- The face to which customers bolt their grippers on a 12 kg robot.
- Datum: the output face of the last reducer, on its axis.
- Reducer: 38 mm spigot, eight M4 threads on a 23 mm circle, 4 mm dowel hole at radius 15, and a 10 mm bore full of grease that must stay in.
- Tool side: ISO 9409-1-50-4-M6, its face 19 mm in front of the datum. That means four M6 and a 6 mm dowel on a 50 mm circle, a 63 mm outer spigot and a 31.5 mm bore, open 6 mm deep.
- A fixed dust ring, 74 mm across, ends 2.5 mm behind the datum.
- Peak torque 44 N m; the load's weight adds 17 N m of bending.
- A 4 mm gauge key must find the zero position at the rim, 90° anticlockwise from the reducer's dowel hole as seen from the tool.
- Coolant mist, frequent tool changes. Make 600 a year.

The standard fixes the front and the reducer the back, so the work lies between them. The eight M4 screws go in from the front, inside the 31.5 mm bore: on a 23 mm circle their heads reach 30 mm. I sink the bore 10 mm, so that 6 mm stays free above the 4 mm heads.

That leaves a 9 mm web on the reducer. The screws hold by friction: 8 × 6.5 kN × 0.15 × 11.5 mm ≈ 90 N m, twice the peak torque.

Steel C45 lets the M6 threads stand frequent tool changes. The part is round, so it is turned from bar and blackened. Its rim is 76 mm across and 15 mm thick, and it runs 0.5 mm in front of the dust ring. The 63 mm spigot stands 6 mm proud of it, so a tool can centre there.

Behind, a 2 mm deep recess fits the reducer's spigot, and an O-ring seat closes its greasy bore. A 4 mm groove in the rim takes the gauge key.

The part in FreeCAD (millimetres):

```python
"""Tool flange. z runs forward along the reducer's axis from the wrist's J5 axis; the datum, the reducer's output face, is at z = 117."""

import math
import FreeCAD as App
import Part
from FreeCAD import Vector

FLANGE_OUT = 136                        # J5 to the tool face
LEAD_IN = 0.5
TIGHT = 0.02                            # a seat under its bearing or dowel; a dowel slips in a hole that much over
TOOL_R = 38
TOOL_T = 15
TOOL_PCD, TOOL_BORE, TOOL_SPIGOT, SPIGOT_H = 50, 31.5, 63, 6    # ISO 9409-1-50-4-M6
J6_MARK = (4, 0.8)                      # width and depth of the groove in the rim that takes a gauge key at zero
WAVE17 = dict(face=117, out_d=38, out_pcd=23, out_screw=4, out_count=8, dowel=(4, 15))

UP, DOWN = Vector(0, 0, 1), Vector(0, 0, -1)


def polar(radius, angle):
    return radius * math.cos(math.radians(angle)), radius * math.sin(math.radians(angle))


def ring(pcd, count, first=0):
    return [polar(pcd / 2, first + 360 * k / count) for k in range(count)]


def turned(profile):
    """Revolves (radius, height) points about the z axis."""
    points = [Vector(r, 0, z) for r, z in profile]
    return Part.Face(Part.makePolygon(points + points[:1])).revolve(Vector(0, 0, 0), UP, 360)


PITCH = {3: 0.5, 4: 0.7, 5: 0.8, 6: 1, 8: 1.25, 10: 1.5, 12: 1.75}
TAP_DRILL = {3: 2.5, 4: 3.3, 5: 4.2, 6: 5, 8: 6.8, 10: 8.5, 12: 10.2}
CLEAR = {3: 3.4, 4: 4.5, 5: 5.5, 6: 6.6, 8: 9, 10: 11, 12: 13.5}
POINT = 0.3     # height of a drill's point, in diameters


def drill_point(at, d, way):
    return Part.makeCone(d / 2, 0, POINT * d, at, way)


def tapped(at, m, depth, way):
    core = TAP_DRILL[m]
    drilled = depth + 2 * PITCH[m]
    return [Part.makeCylinder(m / 2, depth, at, way),
            Part.makeCylinder(core / 2, drilled, at, way),
            drill_point(at + way * drilled, core, way)]


def reamed(at, d, depth, way):
    drilled = depth + 1
    return [Part.makeCylinder(d / 2, drilled, at, way),
            drill_point(at + way * drilled, round(d) - 0.2, way)]


TOOL_SHOULDER = FLANGE_OUT - SPIGOT_H
TOOL_BACK = TOOL_SHOULDER - TOOL_T
TOOL_FLOOR = FLANGE_OUT - SPIGOT_H - 4    # leaves the standard's 6 mm of bore over the screws
SPIGOT_R = TOOL_SPIGOT / 2 - 0.01
TOOL_FLANGE = [(0, TOOL_BACK), (TOOL_R - 1, TOOL_BACK), (TOOL_R, TOOL_BACK + 1),
               (TOOL_R, TOOL_SHOULDER - 1), (TOOL_R - 1, TOOL_SHOULDER), (SPIGOT_R, TOOL_SHOULDER),
               (SPIGOT_R, FLANGE_OUT - LEAD_IN), (SPIGOT_R - LEAD_IN, FLANGE_OUT),
               (TOOL_BORE / 2 + LEAD_IN, FLANGE_OUT), (TOOL_BORE / 2, FLANGE_OUT - LEAD_IN),
               (TOOL_BORE / 2, TOOL_FLOOR), (0, TOOL_FLOOR)]
TOOL_SEAT = WAVE17["face"]
TOOL_RING_SEAT = (15, 1.2)

# pilot for the reducer
pilot_r = WAVE17["out_d"] / 2
cuts = [Part.makeCylinder(pilot_r, TOOL_SEAT - TOOL_BACK, Vector(0, 0, TOOL_BACK)),
        Part.makeCone(pilot_r + LEAD_IN, pilot_r, LEAD_IN, Vector(0, 0, TOOL_BACK))]

# seat of the O-ring
cuts.append(Part.makeCylinder(TOOL_RING_SEAT[0] / 2, TOOL_RING_SEAT[1], Vector(0, 0, TOOL_SEAT)))

# dowel
dowel_d, dowel_x = WAVE17["dowel"]
cuts += reamed(Vector(dowel_x, 0, TOOL_SEAT), dowel_d - TIGHT, dowel_d + 0.5, UP)

# output screws
for x, y in ring(WAVE17["out_pcd"], WAVE17["out_count"], 180 / WAVE17["out_count"]):
    cuts.append(Part.makeCylinder(CLEAR[WAVE17["out_screw"]] / 2, TOOL_FLOOR - TOOL_SEAT, Vector(x, y, TOOL_SEAT)))

# tool screws
for x, y in ring(TOOL_PCD, 4, 45):
    cuts += tapped(Vector(x, y, FLANGE_OUT), 6, 12, DOWN)

# tool dowel
cuts += reamed(Vector(TOOL_PCD / 2, 0, FLANGE_OUT), 6, 7, DOWN)

# zero mark
mark_w, mark_depth = J6_MARK
cuts.append(Part.makeBox(mark_w, mark_depth + 1, TOOL_T + 5,
                         Vector(-mark_w / 2, TOOL_R - mark_depth, TOOL_BACK - 2.5)))

flange = turned(TOOL_FLANGE).cut(cuts)

result = flange
Part.show(result)
```
